- The shin of a humanoid's leg is two flat plates, 6.35 mm thick and 38.1 mm apart. This part ties them together between knee and ankle.
- Datum: the knee axis; x to the back, z up along the shin.
- The plates' front edges are square and lie at x −25. Each plate has M6 threads at (−3, −175) and (−3, −300).
- Behind, a calf cover begins at x 21 at height −322 and further back above that.
- A drive's lead runs down between the plates from the knee and leaves to the back at about z −150, so the space between them stays empty.
- Load: the ankle drives bend the shin sideways with up to 30 N m.
- It shows at the front of the leg.
- Two a year, one for each leg.

Since nothing may stand between the plates, the tie has to go round them. A channel does that in one piece: the web crosses the front, and a flange lies on each plate.

It is 175 mm long and 3.04 mm thick, laser cut and bent twice. The inside is 50.8 mm wide, exactly the two plates and their gap. I take 5052-H32 because it bends at an inside radius equal to its thickness, where the plates' harder 6061-T6 would crack.

The web's inner face stands 3.04 mm in front of the plates' edges. That is the bend's own radius, so the square edges never ride up in the corners. The flanges reach back to x 20, just short of the calf cover, for as much grip on the plates as there is room for.

Four 6.6 mm holes, two a side and 125 mm apart, take M6 screws into the plates. That spacing keeps the plates from sliding along each other when the shin is bent sideways.

The model, in build123d:

```python
"""Shin sleeve.

The origin is the middle of the web's outer face, which lies at x -31.08, z -234.5 from the knee axis.
Here x runs down the shin and z to the back.
"""

import math
from build123d import *

THIN = 3.04
THICK = 6.35
CLEAR = {3: 3.4, 4: 4.5, 5: 5.5, 6: 6.6, 8: 9, 10: 11, 12: 13.5}
FORK_GAP = 38.1
LEG_W = 50
SLEEVE_Z, SLEEVE_SCREWS = (-322, -147), [(-3, -175), (-3, -300)]
UP = Rot(0, 0, 0)
LEFT = Rot(90, 0, 0)


def drill(points, d, on=UP, depth=None, lead=0.0):
    """Holes in the open part: right through, or to a depth below the face `on`; lead is a chamfer at that face."""
    with Locations([on * Pos(*p) for p in points]):
        if depth:
            Cylinder(d / 2, depth, align=(Align.CENTER, Align.CENTER, Align.MAX), mode=Mode.SUBTRACT)
        else:
            Cylinder(d / 2, 4000, mode=Mode.SUBTRACT)
        if lead:
            Cone(d / 2, d / 2 + lead, lead, align=(Align.CENTER, Align.CENTER, Align.MAX), mode=Mode.SUBTRACT)


def k_factor(radius, t):
    return 0.38 if radius <= t else 0.43 if radius <= 3 * t else 0.5


def allowance(radius, t, angle=90):
    return math.radians(abs(angle)) * (radius + k_factor(radius, t) * t)


def folded(flat, t, bends):
    """A flat blank after the brake. Bends, outermost first: (way to the flange, where the bend starts, angle, inside radius)."""
    solid = Solid.extrude(flat.face(), (0, 0, t))
    for way, start, angle, radius in bends:
        way, zone = Vector(*way), allowance(radius, t, angle)
        axis = Axis(way * start + Vector(0, 0, t + radius if angle > 0 else -radius), way.cross(Vector(0, 0, 1)) * math.copysign(1, angle))
        base = solid.split(Plane(way * start, z_dir=way), Keep.BOTTOM)
        flange = solid.split(Plane(way * (start + zone), z_dir=way), Keep.TOP)
        cut = [f for f in base.faces() if abs(f.center().dot(way) - start) < 1e-4 and f.normal_at().dot(way) > 0.99]
        solid = base.fuse(*(Solid.revolve(f, abs(angle), axis) for f in cut), flange.translate(way * -zone).rotate(axis, abs(angle))).clean().solid()
    return solid


def flat_at(half, t, radius, height):
    """Where a point of a flange, at that height over the web's outer face, lies in the blank. half: the web's inner half width."""
    return half - radius + allowance(radius, t) + height - t - radius


SLEEVE_FRONT = -LEG_W / 2 - 2 * THIN


def sleeve_blank():
    half = FORK_GAP / 2 + THICK
    with BuildSketch() as flat:
        RectangleRounded(SLEEVE_Z[1] - SLEEVE_Z[0], 2 * flat_at(half, THIN, THIN, LEG_W / 2 - 5 - SLEEVE_FRONT), 2)
    return flat.sketch, THIN, [((0, way), half - THIN, 90, THIN) for way in (-1, 1)]


with BuildPart() as sleeve:
    add(folded(*sleeve_blank()))
    drill([(sum(SLEEVE_Z) / 2 - z, x - SLEEVE_FRONT) for x, z in SLEEVE_SCREWS], CLEAR[6], LEFT)

result = sleeve.part
```
